Inside a plate reader, the main circuit board covers a window in the deck, with the mains bay below. If a full plate tips over on the deck, 35 ml of liquid must reach neither the board nor the window. A raised frame between deck and board has to see to that. Dimensions are from the board's centre.
- Board: 190 x 96 mm, 1.6 mm thick. Its outer 9 mm are free to rest on.
- Deck: 10 mm thick, about 400 x 510 mm, with a window of 172 x 78 mm, corner radius 4 mm.
- Six M3 x 16 screws go through the board into the deck at x = -90, 0 and 90 mm, y = ±43 mm.
- Free space on the deck: 57 mm to the front, 54 mm to the back, 103 mm to the sides.
- Light from the bay must not get past the frame into the dark measuring space.
- Yearly number: 200.

The frame is cut from 6 mm 6061 plate and bonded to the deck all round, which seals it against both liquid and light.

Six millimetres is enough height. To stand that deep, 35 ml would have to stay within 35 / 0.6 = 58 cm², and the open deck lets it spread much further. The M3 x 16 screws still get 16 - 1.6 - 6 = 8.4 mm of thread in the deck.

The opening repeats the deck's window, 172 x 78 mm. The outside is 192 x 98 mm, 1 mm beyond the board on every side, so the board rests on 9 mm of a 10 mm rim. Each 3.4 mm screw hole has 4.3 mm of metal on the wet side and 2.3 mm toward the window.

The joint between board and rim needs a light seal of its own. The screws there are up to 90 mm apart, and with a dry joint any slight bow between them leaves a slit from the bay to the dark space. Once the board is screwed down, a bead of black neutral-cure silicone is therefore run all round it, on the 1 mm of rim left free and up the board's 1.6 mm edge. The frame's outer corners have a radius of only 1 mm, which keeps this ledge 1 mm wide round the board's square corners; a 3 mm radius would leave 0.2 mm there. To change the board, the bead is cut with a knife and afterwards run afresh.

Metal suits a part that is clamped by screws: it doesn't creep, so they stay tight and the board stays flat. It is anodised black, because it borders the dark space.

The part in CadQuery (millimetres):

```python
"""Board kerb. Sealed to the deck, it keeps spills from the main board and the mains bay."""

import cadquery as cq

KERB_T = 6
BOARD_L = 190
BOARD_W = 96
BOARD_LAP = 9
BOARD_BOLTS = [(x, y) for x in (-90, 0, 90) for y in (-43, 43)]
CLEAR = {3: 3.4, 4: 4.5, 5: 5.5, 6: 6.6, 8: 8.4}


opening = (
    cq.Workplane("XY")
    .rect(BOARD_L - 2 * BOARD_LAP, BOARD_W - 2 * BOARD_LAP)
    .extrude(KERB_T)
    .edges("|Z")
    .fillet(4)
)

kerb = (
    cq.Workplane("XY")
    .rect(BOARD_L + 2, BOARD_W + 2)
    .extrude(KERB_T)
    .edges("|Z")
    .fillet(1)  # keeps a 1 mm ledge round the board's corners too, for the bead of black silicone
    .cut(opening)
)

bolt_holes = cq.Workplane("XY").pushPoints(BOARD_BOLTS).circle(CLEAR[3] / 2).extrude(KERB_T)
kerb = kerb.cut(bolt_holes)

result = kerb
```
